The first gear of a mini servo sits on its motor's shaft. It turns at up to 18,000 rpm and passes 4.3 mN m at stall, in both directions.

Heights are from the motor's mounting face, in mm. The shaft is 1.0 across, knurled, and ends at 2.6. The motor's nose reaches 0.6. The gear runs in a pocket about 4 across whose ceiling is at 2.8.

It drives a 23-tooth wheel of module 0.3, 20°, profile shift -0.3, on a centre distance of 4.86. That wheel's teeth lie between 1.75 and 2.55. The ratio is to be 23:9.

The shaft can be backed up from behind during assembly. Grease is present. We need 30,000 a year.

The ratio fixes nine teeth. Without profile shift the hob would undercut them; the limit is a shift of 0.47, so I take 0.5. That sharpens the tips, so they are shortened by 0.03 mm, which widens the land at the tip from about 0.02 to 0.08 mm. The outside is then 3.54 mm and clears the pocket.

The tooth force is only 4.3 mN m / 1.35 mm = 3.2 N, so free-cutting brass C360 is enough. It is turned from bar, reamed and hobbed.

The bore is 0.98 mm, pressed on the 1.0 mm knurl, and leaves 0.63 mm of metal under the teeth. The gear is 1.6 mm long, twice the wheel's face, for the sake of its grip on the shaft. A 0.2 mm mouth starts it straight.

CAD program (build123d, mm):

```python
"""Motor pinion. z = 0 is its lower end, with the mouth, 1.0 above the motor's mounting face; +Z points away from the motor."""

from collections import namedtuple
from math import acos, cos, degrees, pi, radians, sin, tan
from build123d import *

def polar(r, angle, centre=(0, 0)):
    return centre[0] + r * cos(radians(angle)), centre[1] + r * sin(radians(angle))


Gear = namedtuple("Gear", "module teeth shift topped thinned angle", defaults=(0, 0.015, 20))
FINE = 0.3
MOTOR_PINION = Gear(FINE, 9, 0.5, 0.1)


def tip_d(gear):
    return gear.module * (gear.teeth + 2 + 2 * (gear.shift - gear.topped))


def tip_r(gear):
    return tip_d(gear) / 2


def root_d(gear):
    return gear.module * (gear.teeth - 2.5 + 2 * gear.shift)


MOTOR_PINION_L = 1.6
MOTOR_PINION_BORE = 0.98
MOTOR_PINION_MOUTH = 0.2
EDGE = 0.1  # broken edges of the gear blanks


def teeth(gear):
    """Outline of involute teeth, one of them centred on +X; their tips run just past the blank."""
    alpha = radians(gear.angle)
    base, root, tip = gear.module * gear.teeth / 2 * cos(alpha), root_d(gear) / 2, tip_r(gear) + 0.01
    start = max(base, root)
    flank = []
    for r in (start + (tip - start) * f for f in (0, 0.15, 0.4, 0.7, 1)):
        roll = acos(base / r)
        half = (pi / 2 + 2 * gear.shift * tan(alpha) - gear.thinned / gear.module) / gear.teeth + tan(alpha) - alpha - tan(roll) + roll
        flank.append((r, degrees(half)))
    pitch, foot = 360 / gear.teeth, flank[0][1]
    edges = []
    for at in (k * pitch for k in range(gear.teeth)):
        rise, fall = ([polar(r, at + side * half) for r, half in flank] for side in (-1, 1))
        edges += [Edge.make_spline(rise), Edge.make_three_point_arc(rise[-1], polar(tip, at), fall[-1]), Edge.make_spline(fall[::-1])]
        edges.append(Edge.make_three_point_arc(polar(root, at + foot), polar(root, at + pitch / 2), polar(root, at + pitch - foot)))
        if base > root:
            edges += [Edge.make_line(polar(root, at - foot), rise[0]), Edge.make_line(fall[0], polar(root, at + foot))]
    return Face(Wire(edges))


MOTOR_PINION_BLANK = [(MOTOR_PINION_BORE / 2 + MOTOR_PINION_MOUTH, 0), (tip_r(MOTOR_PINION), 0), (tip_r(MOTOR_PINION), MOTOR_PINION_L - EDGE),
                      (tip_r(MOTOR_PINION) - EDGE, MOTOR_PINION_L), (MOTOR_PINION_BORE / 2, MOTOR_PINION_L), (MOTOR_PINION_BORE / 2, MOTOR_PINION_MOUTH)]
blank = MOTOR_PINION_BLANK
gear = MOTOR_PINION
face = MOTOR_PINION_L

outline = teeth(gear)
with BuildPart() as part:
    with BuildSketch(Plane.XZ):
        Polygon(*blank, align=None)
    revolve(axis=Axis.Z)
    with BuildSketch():
        Circle(tip_r(gear) + 1)
        add(outline, mode=Mode.SUBTRACT)
    extrude(amount=face, mode=Mode.SUBTRACT)

result = part.part
```
